- Holds two adjustable stop blocks round the rear shaft of an air actuator.
- Datum: the actuator's back face. Three M2.5 holes, 6 deep, on a 22 mm circle at 30, 150 and 270 degrees; a boss 9 mm across, 1 high.
- A lever on the shaft sweeps a radius of 8.3, from 1.2 to 5.8. The shaft, 3.98 mm across, ends at 8.
- Blocks: outer radius 8.65, from 1.2 to 6, each with an M2.5 thread at radius 6.2 for a screw from behind. One is set anywhere from 65 to 85 degrees, the other from 165 to 345.
- A knock puts 0.4 N m on a block.
- A pull-off cap of 27 mm bore snaps on with barbs reaching in to radius 12.9, at 6.1.
- The user resets the blocks with a hex key. 300 a year.

The user must reach both clamp screws from behind while the blocks stay beside the lever. That makes a ring with a web at its rear: the blocks lie under the web, the screw heads on top.

The bore is 17.5 mm, 0.1 mm outside the blocks, and 6 deep. The web is 2.5 mm thick. Two arc slots, 2.7 mm wide at radius 6.2, give 20 and 180 degrees of travel, and about 55 degrees of web remain between their ends. At that radius the clamp heads pass the three fixing heads with 0.3 mm to spare.

With 2 kN of clamp and 0.15 friction a block holds 2,000 x 0.15 x 6.2 mm = 1.9 N m, nearly five times the knock.

It is turned from 42CrMo4, which stands up to repeated clamping, then slotted, drilled and blackened. Outside it measures 26.4 mm, with a groove 0.4 mm deep for the cap's barbs.

The part in CadQuery (millimetres):

```python
"""Stop ring."""

import math
import cadquery as cq

CLEAR = {2.5: 2.7, 3: 3.2}
LEAD = 0.2
RAMP = math.tan(math.radians(30))  # slope of lead-ins
SWING = 180
FLAT_AT = 120
BACK_CIRCLE, BACK_AT = 22, 30  # three M2.5 in the actuator's back
STOP_D, STOP_L, STOP_BORE = 26.4, 8.5, 17.5
WEB_FROM, WEB_HOLE = 6, 5
SLOT_R, TRIM = 6.2, 10
LEVER_ANGLE = 30
BLOCK_ANGLE = 60
BLOCK_OFF = (LEVER_ANGLE + BLOCK_ANGLE) / 2
BLOCK_AT = (FLAT_AT - BLOCK_OFF, FLAT_AT + SWING + BLOCK_OFF)
SLOTS = ((BLOCK_AT[0] - TRIM, 2 * TRIM), (BLOCK_AT[1] - SWING, SWING))  # start and sweep
BARB, BARB_FROM, CATCH_DEEP = 0.3, 6.1, 0.4  # the cap's barbs reach into a groove round the stop ring
CATCH_FROM = BARB_FROM + BARB - CATCH_DEEP


def polar(r, angle):
    a = math.radians(angle)
    return r * math.cos(a), r * math.sin(a)


def arc_slot(start, sweep, width, high):
    """A slot with round ends, bent along the circle of SLOT_R."""
    inner, outer = SLOT_R - width / 2, SLOT_R + width / 2
    mid, end = start + sweep / 2, start + sweep
    return (
        cq.Workplane("XY")
        .moveTo(*polar(outer, start))
        .threePointArc(polar(outer, mid), polar(outer, end))
        .tangentArcPoint(polar(inner, end), relative=False)
        .threePointArc(polar(inner, mid), polar(inner, start))
        .tangentArcPoint(polar(outer, start), relative=False)
        .close()
        .extrude(high)
    )


def catch(deep, z, high):
    """Groove for the cap's barbs: a ramp on the way on, 45 degrees on the way off."""
    r = STOP_D / 2 - deep
    return (
        cq.Workplane("XZ")
        .polyline([(r, z), (r + high, z - high / RAMP), (r + high, z + high)])
        .close()
        .revolve(360, (0, 0, 0), (0, 1, 0))
    )


ring = (
    cq.Workplane("XY")
    .circle(STOP_D / 2)
    .extrude(STOP_L)
    .faces(">Z")
    .edges()
    .chamfer(LEAD)
    .cut(cq.Workplane("XY").circle(STOP_BORE / 2).extrude(WEB_FROM))
    .cut(catch(CATCH_DEEP, CATCH_FROM, 1))
)

# the paths of both clamp screws
for start, sweep in SLOTS:
    ring = ring.cut(arc_slot(start, sweep, CLEAR[2.5], STOP_L))

result = (
    ring.faces(">Z")
    .workplane(origin=(0, 0, 0))
    .hole(WEB_HOLE)
    .polarArray(BACK_CIRCLE / 2, BACK_AT, 360, 3)
    .hole(CLEAR[2.5])
)
```
